Ten servo-driven grippers a year need a piece on the servo's output that winds the line closing two fingers. Heights count from the top of the servo's collar: the 25-tooth spline is 5.9 mm across and 3.8 mm high, with an M3 thread inside, and the case's lid lies 1.6 mm below. One 0.55 mm braided line comes in as two legs from a roller 52 mm away; half a turn has to take up about 13 mm, and the legs must be able to even out between the fingers. The servo gives 0.33 N m while closing and 1 N m at stall.

Taking up 13 mm in half a turn asks for a winding radius of 13 / π = 4.1 mm. The groove is 7.3 mm across, which with a 1 mm line gives 7.3 / 2 + 0.5 = 4.15 mm, 13.0 mm of travel and 0.33 / 0.00415 = 80 N in the two legs together.

So small a drum would leave only 0.7 mm of wall round the spline. The groove therefore lies above the spline, where just the 3.4 mm screw hole passes, and the spline's own hub is 12 mm across with 3 mm walls.

An arm carries a peg 13 mm from the axis. A single 1 mm line is tied round its 4 mm neck; a 5.4 mm foot keeps it on. The screw's head is sunk in the top.

The fingers' own line stays off the horn, because its legs couldn't even out there. To keep the lever constant, each would lie round the drum by about 320° when the gripper is open and 500° when it is shut. With the half turn round the peg that makes 14.3 to 20.6 rad, and at a friction coefficient of 0.1 one leg would have to pull 4 to 8 times as hard as the other before the line slipped. The 1 mm line winds in its place, at most two turns side by side in the 2.4 mm groove. It ends in a smooth ring, 12 mm from the axis when shut and 25 mm when open, and the fingers' line slips through the ring. Only the half turn in the ring is left, and there a pull 1.4 times the other's is enough.

The designer of the gripper's lines is asked for that 1 mm line, 60 mm long from peg to ring, and for the ring: welded, of 1.5 mm steel wire and 5 mm across. At stall they carry 1 / 0.00415 = 241 N.

Resin printing is chosen for the spline: its fine teeth need more detail than a filament nozzle gives. The socket faces away from the supports so they leave no marks in it.

The model, in CadQuery:

```python
"""Gripper horn. z = 0 is the underside of the servo's ears, 11.6 mm below the top of its collar."""

import cadquery as cq

CLEAR = 3.4
HOBBY_SERVO_UP = 10  # case top above the ears' underside
HOBBY_SERVO_BH = 1.6  # collar's height
HOBBY_SERVO_SPLINE = 5.9  # output spline's outer diameter
HOBBY_SERVO_TEETH = 25  # spline teeth
HOBBY_SERVO_SH = 3.8  # spline's height above the collar
SPLINE_FOOT = HOBBY_SERVO_UP + HOBBY_SERVO_BH
SPLINE_TOP = SPLINE_FOOT + HOBBY_SERVO_SH
SCREW_SEAT = SPLINE_TOP + 4
HORN_DRUM, HORN_GROOVE = 7.3, 2.4  # a single 1 mm line winds in a groove under the head; the fingers' line slips through a ring at its end
HORN_HUB = 12
HORN_HEAD = 14
HORN_Z = (12.2, 18.3, 22)
HORN_L = 20
HORN_PEG = 13
PEG_NECK, PEG_FOOT, HORN_RISE = 4, 5.4, 0.6  # the head stands so far above the arm


def spline_socket(depth):
    """For the 25-tooth servo spline, down from the level of its top."""
    plane = cq.Workplane("XY", origin=(0, 0, SPLINE_TOP))
    teeth = (
        plane.polarArray(HOBBY_SERVO_SPLINE / 2, 0, 360, HOBBY_SERVO_TEETH)
        .rect(0.5, 0.26)
        .extrude(-depth)
    )
    return plane.circle(HOBBY_SERVO_SPLINE / 2 + 0.02).extrude(-depth).cut(teeth)


low, neck, top = HORN_Z

arm = (
    cq.Workplane("XY", origin=(0, 0, neck))
    .polyline([(0, -5.5), (HORN_L, -2.2), (HORN_L, 2.2), (0, 5.5)])
    .close()
    .extrude(top - neck)
    .edges("|Z and >X")
    .fillet(2)
)
head = (
    cq.Workplane("XY", origin=(0, 0, neck))
    .circle(HORN_HEAD / 2)
    .extrude(top - neck)
    .union(arm)
    .faces(">Z")
    .edges()
    .chamfer(0.7)
)
rise = (
    cq.Workplane("XY", origin=(0, 0, top))
    .circle(HORN_HEAD / 2 - 0.8)
    .extrude(HORN_RISE, taper=40)
)
hub = (
    cq.Workplane("XZ")
    .polyline([
        (0, low),
        (HORN_HUB / 2, low),
        (HORN_HUB / 2, neck - HORN_GROOVE),
        (HORN_DRUM / 2, neck - HORN_GROOVE),
        (HORN_DRUM / 2, neck),
        (0, neck),
    ])
    .close()
    .revolve(360, (0, 0, 0), (0, 1, 0))
)
# peg with a neck for the line
peg = (
    cq.Workplane("XZ")
    .polyline([
        (HORN_PEG, neck),
        (HORN_PEG + PEG_NECK / 2, neck),
        (HORN_PEG + PEG_NECK / 2, neck - 2),
        (HORN_PEG + PEG_FOOT / 2, neck - 2),
        (HORN_PEG + PEG_FOOT / 2, neck - 4.5),
        (HORN_PEG, neck - 4.5),
    ])
    .close()
    .revolve(360, (HORN_PEG, 0, 0), (HORN_PEG, 1, 0))
)
# the screw's hole and seat
screw = (
    cq.Workplane("XZ")
    .polyline([
        (0, low),
        (HOBBY_SERVO_SPLINE / 2 + 0.4, low),
        (CLEAR / 2, low + 1.6),
        (CLEAR / 2, SCREW_SEAT),
        (3.4, SCREW_SEAT),
        (3.4, top - 1),
        (4.6, top + HORN_RISE),
        (0, top + HORN_RISE),
    ])
    .close()
    .revolve(360, (0, 0, 0), (0, 1, 0))
)

result = (
    head.union(rise)
    .union(hub)
    .union(peg)
    .cut(spline_socket(SPLINE_TOP - low))
    .cut(screw)
)
```
